Two of these go in each window cleaning robot, 120,000 a year, to carry a track's drive pulley and final gear.

- Datum: the track's middle plane, z along the shaft.
- Bush with 5 mm bore: z -13 to -8. Bush with 3 mm bore: z 7.2 to 11.2.
- Pulley: hub from z -7 to 7, bore 5 mm with a flat 1.5 mm from the axis.
- Gear: hub from z -13.9 outward to -22, same kind of bore. It must not rub on the bush.
- The gear case ends at z -22.3.
- The shaft is pushed in through the larger bush, then the pulley goes on from the other end.
- Loads: 0.5 N m peak; belt pull up to 65 N at z 0; gear force up to 55 N at z -18.5.
- 39 rpm, both directions, damp air.

The larger bush is the way in, so no diameter may exceed its bore: 4.96 mm along most of the length, then a 2.96 mm journal from z 7 to 11. Free-cutting stainless 303 resists the damp and turns well. Both journals are turned in one chucking, with a 60 degree centre at the thin end, so that they run true to each other.

Two flats, 1.5 mm from the axis, drive pulley and gear without keys or pins. The outer flat stops at z -13.9, and its shoulder holds the gear 0.9 mm off the bush. Between the flats the shaft stays round, where it runs in the bush.

The highest bending is under the belt. The thin journal's bush carries at most about 57 N, 9.2 mm away: 524 N mm / 8.4 mm³ = 62 MPa in the section that the flat leaves, low for this steel. Both ends are chamfered to enter the bores.

CAD program (CadQuery, mm):

```python
"""Drive shaft."""

import math
import cadquery as cq

WALL = 2
GATE_ROOM = 0.6  # for the vestige of a gate
LEAD_IN = 0.3  # chamfer at both ends of the shaft
HUB_L = 14
WELL_W = 22
WELL_OUT = WELL_W / 2 + WALL
SHAFT_D, SHAFT_FLAT, JOURNAL_D, SHAFT_PLAY = 5, 1.5, 3, 0.04  # the flats lie SHAFT_FLAT from the axis
END_BUSH = (JOURNAL_D, 6, 4)
THRUST_Z = HUB_L / 2 + 0.2
OUT_HUB = -WELL_OUT - 0.3 - GATE_ROOM  # the shoulder of the shaft's flat holds its hub off the bush
SHAFT_END = -22
JOURNAL_END, CENTRE_HOLE = THRUST_Z + END_BUSH[2] - 0.2, 1  # and the depth of its 60 degree centre
SHAFT_FLATS = [(SHAFT_END, OUT_HUB), (-HUB_L / 2, HUB_L / 2)]  # under the output gear and the pulley


shaft = (
    cq.Workplane("XY", origin=(0, 0, SHAFT_END))
    .circle((SHAFT_D - SHAFT_PLAY) / 2)
    .extrude(HUB_L / 2 - SHAFT_END)
    .faces(">Z")
    .workplane()
    .circle((JOURNAL_D - SHAFT_PLAY) / 2)
    .extrude(JOURNAL_END - HUB_L / 2)
    .faces("<Z or >Z")
    .edges()
    .chamfer(LEAD_IN)
)

centre = cq.Solid.makeCone(
    CENTRE_HOLE * math.tan(math.radians(30)),
    0,
    CENTRE_HOLE,
    pnt=cq.Vector(0, 0, JOURNAL_END),
    dir=cq.Vector(0, 0, -1),
)
shaft = shaft.cut(cq.Workplane(obj=centre))

for start, end in SHAFT_FLATS:
    flat = (
        cq.Workplane("XY", origin=(SHAFT_FLAT + SHAFT_D / 2, 0, start))
        .rect(SHAFT_D, 2 * SHAFT_D)
        .extrude(end - start)
    )
    shaft = shaft.cut(flat)

result = shaft
```
